We need 50,000 a year of the piece that closes a servo's gear room and fixes the servo to its mounting plate. Datum: base centre, x lengthwise, z up; mm.

- Sits on the case at z 25, over lips measuring 38.26 × 17.56 outside. Four 2 mm thread-forming screws come up at (±18, ±7.7), tips at z 31.1.
- Plate: cut-out 41 × 20.5, top face at z 27.3, M3 screws or grommets on 48 × 10.
- Output at x −9.7: bearing 6 × 10 × 3 from z 35.2, 85 N sideways. The 5.9 shaft passes out; its spline starts at z 39.4 and stays free.
- Bushes for gear pins: 3 × 1.7, from z 35.0, at x 1.3 and 10.3.
- Gears reach z 34.8 and are up to 16.64 across.
- A 2 mm stop pin, 6 from the output axis, stands from z 32.2 to 34.8, its top 0.3 tapered. Stop it 100° either side of −x, against 125 N.
- Label: 10.8 × 15.8.

The cover holds the upper ends of all the gear axes, so bearing and bush seats belong in one moulding, with 1.2 mm side walls. I use PA6-GF30. The mould parts just above the seam and steps up under the ears.

The bearing seat is 9.97 mm and the bush seats 2.97 mm, so each part presses in by 0.03 mm. A rib ties their bosses together.

Each stop is a block with a round seat for the pin, tied to the side wall by two webs. The contact is 1.53 × 1.9 mm, so 125 N gives 43 MPa.

The ears are 2.3 mm thick and 54.3 mm over their ends. Their 4.5 mm holes lie on 49 × 9.6 mm. An M3 screw on 48 × 10 sits 0.54 mm off centre, within the 0.75 mm there is. The slots that open the holes are 2.6 mm wide, too narrow for the screw to slip out.

Pilot holes of 1.7 mm run to z 32, which gives the screws 6.1 mm of thread.

The model, in CadQuery:

```python
"""Top cover."""

from math import cos, degrees, radians, sin, tan
import cadquery as cq

CASE_L, CASE_W, CASE_H = 40.7, 20.0, 39.4  # fits the standard servo bay, 41 x 20.5
CORNER_R = 0.8
SEAM = 25.0
SEAM_BREAK = 0.12
DRAFT = 0.5
COVER_DRAFT = 0.75
SHUT_DRAFT = 3.0
SCREW_X, SCREW_Y = 18.0, 7.7
COLUMN_R = 2.05
LIP_LEAD = 0.3
OUTPUT_X = -9.7
OUTPUT_CENTRES, TRAIN_CENTRES = 11.0, 9.0
PIN_X = OUTPUT_X + OUTPUT_CENTRES
MOTOR_X = PIN_X + TRAIN_CENTRES
TRAVEL = 100  # degrees each way to the stops; the controller commands about 75
ROOF, FIELD = 37.4, 37.8  # the roof, and the two raised fields on it
ROOF_R, EAR_EDGE_R, EAR_BLEND = 0.35, 0.2, 0.4
BEVEL_Z, BEVEL_X = 34.7, -16.3
SLOPE_X, SLOPE_Z = 0.8, 33.5
FIELD_Y, FACET_Y = 9.25, 8.7
PLATE_X, PLATE_FOOT_X, PLATE_FOOT_Z = -18.2, -18.9, 35.5
PLATE_FACET_Z = 36.2
WAVE_X, WAVE_DEPTH, WAVE_Y, GROOVE_W = 1.1, 1.25, 6.8, 1.0
NOSE_X, NOSE_R, NOSE_RUN, NOSE_Z, NOSE_BULGE_R = 14.6, 32.0, 3.3, 33.8, 8.0
PANEL_FACET = ((2.4, FIELD_Y, FIELD), (13.4, FACET_Y, FIELD), (16.3, FIELD_Y, 34.9))
CONE_FOOT_D, CONE_TOP_D, CONE_TOP, CROWN_D = 14.4, 10.6, 39.1, 10.0
SHAFT_HOLE_D = 6.3
EAR_Z, EAR_T, EAR_SPAN, EAR_W, EAR_R = 27.3, 2.3, 54.3, 18.0, 1.2
MOUNT_X, MOUNT_Y, MOUNT_D, MOUNT_SLOT = 49.0, 9.6, 4.5, 2.6  # takes standard servo grommets, or M3 screws on the usual 48 x 10
EAR_RIB_SPAN, EAR_RIB_W, EAR_RIB_H = 47.8, 1.5, 0.7
LABEL_X = 7.5
LABEL_L = 10.8
LABEL_W = 15.8
LABEL_R = 0.8
LABEL_RECESS, LABEL_MARGIN = 0.2, 0.15
COVER_WALL, CEILING = 1.2, 36.3
PANEL_ROOM_Y, PANEL_ROOM_X = 7.7, 13.2
PILOT_D, PILOT_TOP = 1.7, 32.0  # for the thread-forming case screws
BEARING_BOSS_D, BUSH_BOSS_D, RIB_T = 12.6, 5.2, 1.0
STOP_RIB_T, STOP_RIB_L, STOP_RIB_Z, STOP_WEB_T, STOP_SEAT = 3.3, 2.1, 32.6, 0.9, 0.5  # the stop pin sinks into a round seat
BUSH_D, BUSH_L, BUSH_PRESS, BUSH_PROUD = 3.0, 1.7, 0.03, 0.2  # knurled outside
COVER_BUSH_Z = 35.0
UPPER_BEARING_D, UPPER_BEARING_W, UPPER_BEARING_Z = 10, 3, 35.2  # MR106
RING_RELIEF = 0.2
UPPER_SEAT_D = UPPER_BEARING_D - 0.03  # the bearing is pressed in by its outer ring
STOP_R = 6.0
STOP_PIN_D = 2
STOP_PIN_TOP = 34.8
JOURNAL_TOP = UPPER_BEARING_Z + UPPER_BEARING_W
BLOCK = 12  # a square large enough to fill a corner of the case
CORNERS = [(sx, sy) for sx in (-1, 1) for sy in (-1, 1)]
SCREWS = [(sx * SCREW_X, sy * SCREW_Y) for sx, sy in CORNERS]


def level(z):
    return cq.Workplane("XY", origin=(0, 0, z))


def lean(height, angle=DRAFT):
    return height * tan(radians(angle))


def turned(points):
    """A round body from its half section."""
    return cq.Workplane("XZ").polyline(points).close().revolve(360, (0, 0, 0), (0, 1, 0))


def side_view(points, half_width):
    """An outline (x, z), extruded across the case."""
    return cq.Workplane("XZ").polyline(points).close().extrude(half_width, both=True)


def rounded(plane, length, width, r):
    """A rectangle with rounded corners at each point of the workplane."""
    return plane.rect(length - 2 * r, width - 2 * r).offset2D(r)


def columns(low, high):
    """The four screw columns, which thicken toward the top by their draft."""
    r = COLUMN_R + lean(high - low)
    centres = level(high).rarray(2 * (SCREW_X - r) + BLOCK, 2 * (SCREW_Y - r) + BLOCK, 2, 2)
    return rounded(centres, BLOCK, BLOCK, r).extrude(low - high, taper=DRAFT)


def wave(x):
    """All that lies beyond the wavy edge whose crests are at x."""
    far, trough = CASE_W, WAVE_Y * 0.58
    points = [(x, -WAVE_Y), (x - WAVE_DEPTH, -trough), (x - 0.1, 0), (x - WAVE_DEPTH, trough), (x, WAVE_Y)]
    return (
        level(ROOF - 5)
        .spline(points, tangents=[(-1, 0.8), (0, 1), (0, 1), (0, 1), (1, 0.8)])
        .lineTo(x, far)
        .lineTo(CASE_L, far)
        .lineTo(CASE_L, -far)
        .lineTo(x, -far)
        .close()
        .extrude(10)
    )


def facet(corners, side):
    """All that lies outside the plane through three corners on that side."""
    a, b, c = (cq.Vector(x, side * y, z) for x, y, z in corners)
    normal = (b - a).cross(c - a)
    plane = cq.Plane(a, b - a, normal if normal.z > 0 else normal * -1)
    return cq.Workplane(plane).rect(2 * CASE_L, 2 * CASE_L).extrude(CASE_L)


def output_plate():
    """The raised field round the output."""
    outline = [(PLATE_FOOT_X, PLATE_FOOT_Z - 1), (PLATE_FOOT_X, PLATE_FOOT_Z), (PLATE_X, FIELD), (WAVE_X + 1, FIELD), (WAVE_X + 1, PLATE_FOOT_Z - 1)]
    plate = side_view(outline, FIELD_Y)
    corners = ((PLATE_X, FACET_Y, FIELD), (BEVEL_X, FIELD_Y, FIELD), (PLATE_FOOT_X, FIELD_Y, PLATE_FACET_Z))
    for side in (-1, 1):
        plate = plate.cut(facet(corners, side))
    return plate.cut(wave(WAVE_X - GROOVE_W))


def label_panel():
    """The raised field over the gears, with its bowed nose."""
    centre, swing = (NOSE_X - NOSE_R, 0, 0), radians(35)
    start = cq.Plane(centre, (cos(swing), -sin(swing), 0), (-sin(swing), -cos(swing), 0))
    foot, inner = (NOSE_R + NOSE_RUN, NOSE_Z), NOSE_R / 2
    panel = (
        cq.Workplane(start)
        .moveTo(NOSE_R, FIELD)
        .radiusArc(foot, NOSE_BULGE_R)
        .lineTo(foot[0], NOSE_Z - 1)
        .lineTo(inner, NOSE_Z - 1)
        .lineTo(inner, FIELD)
        .close()
        .revolve(degrees(2 * swing), (0, 0, 0), (0, 1, 0))
        .intersect(cq.Workplane("XY").box(CASE_L, 2 * FIELD_Y, CASE_H, centered=(True, True, False)))
        .intersect(wave(WAVE_X))
    )
    for side in (-1, 1):
        panel = panel.cut(facet(PANEL_FACET, side))
    return panel


def ears():
    """Both ears as one plate, with their slotted holes."""
    holes = (
        cq.Sketch()
        .rarray(MOUNT_X, MOUNT_Y, 2, 2)
        .circle(MOUNT_D / 2)
        .reset()
        .rarray(MOUNT_X + MOUNT_D, MOUNT_Y, 2, 2)
        .rect(MOUNT_D, MOUNT_SLOT)
        .reset()
        .clean()
    )
    return (
        rounded(level(EAR_Z), EAR_SPAN, EAR_W, EAR_R)
        .extrude(EAR_T, taper=COVER_DRAFT)
        .cut(level(EAR_Z).placeSketch(holes).extrude(EAR_T))
        .edges(">Z")
        .fillet(EAR_EDGE_R)
    )


def blends(z, width):
    """The coves between both end walls and a level face at height z."""
    wall = CASE_L / 2 - lean(z + EAR_BLEND - SEAM, COVER_DRAFT)
    foot, top = (wall + EAR_BLEND, z), (wall, z + EAR_BLEND)
    return (
        cq.Workplane("XZ")
        .moveTo(*foot)
        .radiusArc(top, 1.2 * EAR_BLEND)
        .lineTo(wall - EAR_BLEND, top[1])
        .lineTo(wall - EAR_BLEND, z)
        .close()
        .extrude(width / 2, both=True)
        .mirror("YZ", union=True)
    )


def top_skin():
    """The top cover's outside, as one solid."""
    end, ear_top = CASE_L / 2, EAR_Z + EAR_T
    rib_top = ear_top + EAR_RIB_H
    roof = [(-end, BEVEL_Z), (BEVEL_X, ROOF), (SLOPE_X, ROOF), (end, SLOPE_Z), (end, CASE_H + 1), (-end, CASE_H + 1)]
    skin = (
        rounded(level(SEAM), CASE_L, CASE_W, CORNER_R)
        .extrude(CASE_H - SEAM, taper=COVER_DRAFT)
        .cut(side_view(roof, CASE_W))
    )
    skin = (
        skin.edges()
        .filter(lambda e: e.BoundingBox().zmin > SEAM + 1)
        .filter(lambda e: abs(e.Center().y) > FIELD_Y or abs(e.Center().x) > end - CORNER_R)
        .fillet(ROOF_R)
    )
    skin = skin.edges("<Z").chamfer(SEAM_BREAK)
    crown = [(0, FIELD), (CONE_FOOT_D / 2, FIELD), (CONE_TOP_D / 2, CONE_TOP), (CROWN_D / 2, CONE_TOP), (CROWN_D / 2, CASE_H), (0, CASE_H)]
    label = rounded(
        level(FIELD).center(LABEL_X, 0), LABEL_L + 2 * LABEL_MARGIN, LABEL_W + 2 * LABEL_MARGIN, LABEL_R + LABEL_MARGIN
    ).extrude(-LABEL_RECESS)
    skin = (
        skin.union(output_plate())
        .union(label_panel())
        .union(turned(crown).translate((OUTPUT_X, 0, 0)))
        .cut(label)
    )

    # Ears and their ribs, blended into the end walls
    skin = skin.union(ears()).union(
        level(ear_top).slot2D(EAR_RIB_SPAN, EAR_RIB_W).extrude(EAR_RIB_H, taper=SHUT_DRAFT)
    )
    skin = (
        skin.edges()
        .filter(lambda e: abs(e.Center().z - rib_top) < 0.01 and abs(e.Center().x) > end + 0.5)
        .fillet(EAR_RIB_H / 2)
    )
    return skin.union(blends(ear_top, EAR_W - 3 * EAR_EDGE_R)).union(blends(rib_top, EAR_RIB_W / 2))


def gear_room():
    """The hollow of the top cover, with its bosses, ribs and seats left standing."""
    end, height = CASE_L / 2 - COVER_WALL, CEILING - SEAM
    roof = [(-end, BEVEL_Z - 0.8), (BEVEL_X + 0.5, CEILING), (SLOPE_X - 0.5, CEILING), (end, SLOPE_Z - 1), (end, CASE_H), (-end, CASE_H)]
    panel_room = (
        level(PILOT_TOP)
        .center(PANEL_ROOM_X / 2, 0)
        .rect(PANEL_ROOM_X + 6, 2 * PANEL_ROOM_Y + 0.4)
        .workplane(offset=CEILING - PILOT_TOP)
        .center(-1, 0)
        .rect(PANEL_ROOM_X + 2, 2 * PANEL_ROOM_Y)
        .loft(ruled=True)
    )
    room = (
        level(SEAM)
        .rect(CASE_L - 2 * COVER_WALL, CASE_W - 2 * COVER_WALL)
        .extrude(height, taper=DRAFT)
        .cut(side_view(roof, CASE_W))
        .union(panel_room)
    )

    # Screw columns
    room = room.cut(columns(SEAM, CEILING)).union(
        level(SEAM).pushPoints(SCREWS).circle(PILOT_D / 2).extrude(PILOT_TOP - SEAM, taper=DRAFT)
    )

    # Bearing boss, bush bosses and the rib that ties them
    bush_face = COVER_BUSH_Z + BUSH_PROUD
    bushes = [(PIN_X, 0), (MOTOR_X, 0)]
    room = (
        room.cut(level(CEILING).pushPoints([(OUTPUT_X, 0)]).circle(BEARING_BOSS_D / 2).extrude(UPPER_BEARING_Z - CEILING))
        .cut(level(CEILING).pushPoints(bushes).circle(BUSH_BOSS_D / 2).extrude(bush_face - CEILING))
        .cut(
            cq.Workplane("XY", origin=(OUTPUT_X, 0, UPPER_BEARING_Z + 0.2))
            .box(end - OUTPUT_X, RIB_T, CEILING - UPPER_BEARING_Z, centered=(False, True, False))
        )
    )
    for side in (-1, 1):
        room = room.cut(stop_rib(side))

    # Seats
    r, z = UPPER_SEAT_D / 2, UPPER_BEARING_Z
    seat = [(0, z), (r + LIP_LEAD, z), (r, z + LIP_LEAD), (r, JOURNAL_TOP), (r - 0.6, JOURNAL_TOP), (r - 0.6, JOURNAL_TOP + RING_RELIEF),
            (SHAFT_HOLE_D / 2, JOURNAL_TOP + RING_RELIEF), (SHAFT_HOLE_D / 2, CASE_H), (0, CASE_H)]
    return room.union(turned(seat).translate((OUTPUT_X, 0, 0))).union(
        level(bush_face).pushPoints(bushes).circle((BUSH_D - BUSH_PRESS) / 2).extrude(BUSH_L - BUSH_PROUD)
    )


def stop_rib(side):
    """The block that seats the stop pin at one end of its travel; two webs tie it to the side wall."""
    angle = radians(180 - TRAVEL)
    along, across = cq.Vector(cos(angle), side * sin(angle), 0), cq.Vector(sin(angle), -side * cos(angle), 0)
    near, far, face = UPPER_BEARING_D / 2 + LIP_LEAD, CASE_W / 2, STOP_PIN_D / 2 - STOP_SEAT
    step, back, axis = near + STOP_RIB_L, face + STOP_RIB_T, cq.Vector(OUTPUT_X, 0, 0)
    corners = [(near, face), (far, face), (far, face + STOP_WEB_T), (step, face + STOP_WEB_T),
               (step, back - STOP_WEB_T), (far, back - STOP_WEB_T), (far, back), (near, back)][::-side]
    pin_seat = (
        level(STOP_RIB_Z)
        .pushPoints([axis + along * STOP_R])
        .circle(STOP_PIN_D / 2 + lean(STOP_PIN_TOP - STOP_RIB_Z))
        .extrude(CEILING - STOP_RIB_Z, taper=DRAFT)
    )
    return (
        level(CEILING)
        .polyline([axis + along * a + across * b for a, b in corners])
        .close()
        .extrude(STOP_RIB_Z - CEILING, taper=DRAFT)
        .cut(pin_seat)
    )


result = top_skin().cut(gear_room())
```
